Four live poles at 1,000 V are clamped on one earthed M12 bolt. We need the part that keeps the bolt from them along the whole stack, and stops the plates of the stack from turning on the bolt.

Measured from the middle of the stack along the bolt: five insulators with 20.35 mm square holes, corners 2 mm, fill the space out to 54 mm each way. Then come earth plates, whose ends leave a gap of 21 mm for this part. Steel pressure plates with 20.8 mm square holes follow, with outer faces at 58.5 mm. Beyond them the undersides of two springs lie at 64 mm and come 0.7 mm closer under load; this part must never carry the clamp. It is bonded into the middle insulator. The joint runs at up to 95 °C. Yearly need: 2,000.

A square tube does both jobs: the same walls that insulate the bolt also key the insulators and the pressure plates. At 20 mm across, with 2 mm corners, it slides through the insulators and leaves 0.5 mm to each earth plate.

The bore is 13 mm square, so an M12 bolt passes with 0.5 mm on each side, and an even wall of 3.5 mm remains. An even wall suits pultrusion. Each piece is then only sawn to length. Flame-retardant polyester with glass fibre stands 95 °C.

The length is 122 mm. The ends reach 61 mm from the middle, 2.5 mm past the pressure plates, so these stay keyed. With the springs loaded, 64 - 0.7 - 61 = 2.3 mm stays free at each end.

The part in CadQuery (millimetres):

```python
"""Insulating tube. Insulates the bolt, keys the plates, and passes between the ends of the earth plates."""

import cadquery as cq

TUBE = 20
TUBE_L = 122
TUBE_WALL = 3.5
TUBE_R = 2

tube = (
    cq.Workplane("XY")
    .box(TUBE, TUBE, TUBE_L)
    .edges("|Z")
    .fillet(TUBE_R)
    .cut(cq.Workplane("XY").box(TUBE - 2 * TUBE_WALL, TUBE - 2 * TUBE_WALL, TUBE_L))
)

result = tube
```
